Four soft mounts carry a drone's stabilised camera and keep the rotors' shaking out of the picture.

What each has to fit and do:
- It stands between a floor 1.5 mm thick and a plate 1.4 mm thick, 3.9 mm apart. Both have 7 mm holes on one axis. The four axes form a rectangle of 28 x 20 mm.
- The four together carry 30 g.
- The rotors shake at 142 Hz in hover. At most a tenth of that may reach the plate.
- A landing at 11 g must not bring plate and floor together.
- It is fitted by hand and must hold both sheets without further pieces.
- Outdoor air, up to 40 °C.
- 240,000 a year, four in each drone.

To let through a tenth at 142 Hz, the 30 g must swing below about 43 Hz, which allows 0.55 N/mm for each mount. A solid plug only 3.9 mm high would be far too stiff. So this is a hollow ball, 10.2 mm across with a 0.5 mm wall that thins to 0.38 mm at the corner beside each neck, pressed in silicone of 20 Shore A.

I estimate 0.4 N/mm, to be tested. The four then give 1.6 N/mm and about 37 Hz, and about a fourteenth of the shaking passes. In a landing each mount carries 0.03 x 11 x 9.81/4 = 0.8 N and gives 2 mm, about half of the gap.

Each end has a 7 mm neck that fills the hole and a bead of 8.4 mm behind it. The bead tapers outward, so it can be pulled through and then holds the sheet. A 6 mm bore runs through both ends. It lets the bead collapse on its way in, and lets the moulding be stripped off its core pin.

CAD program (CadQuery, mm):

```python
"""Damper."""

import cadquery as cq

WALL = 1.5
CHIN_Z = 43
GIMBAL_MOTOR_L = 7
LINK_TOP = 41.4
PLATE_Z, PLATE_T = LINK_TOP + GIMBAL_MOTOR_L, 1.4
DAMPER_NECK = 7
DAMPER_D = 10.2
DAMPER_WALL = 0.5
DAMPER_H = PLATE_Z - CHIN_Z - WALL


def damper_hollow():
    bore, end = DAMPER_NECK / 2 - DAMPER_WALL, DAMPER_H + PLATE_T + 3
    return (
        cq.Workplane("XZ")
        .polyline([(bore, 0.3), (bore, -WALL - 1.2), (0, -WALL - 1.2), (0, end), (bore, end), (bore, DAMPER_H - 0.3)])
        .threePointArc((DAMPER_D / 2 - DAMPER_WALL, DAMPER_H / 2), (bore, 0.3))
        .close()
        .revolve(360, (0, 0, 0), (0, 1, 0))
    )


neck, bead, top = DAMPER_NECK / 2, DAMPER_NECK / 2 + 0.7, DAMPER_H + PLATE_T
damper = (
    cq.Workplane("XZ")
    .polyline([
        (neck + 0.5, 0), (neck, 0), (neck, -WALL), (bead, -WALL), (neck, -WALL - 1.2), (0, -WALL - 1.2),
        (0, top + 1.2), (neck, top + 1.2), (bead, top), (neck, top), (neck, DAMPER_H), (neck + 0.5, DAMPER_H),
    ])
    .threePointArc((DAMPER_D / 2, DAMPER_H / 2), (neck + 0.5, 0))
    .close()
    .revolve(360, (0, 0, 0), (0, 1, 0))
    .cut(damper_hollow())
)

result = damper
```
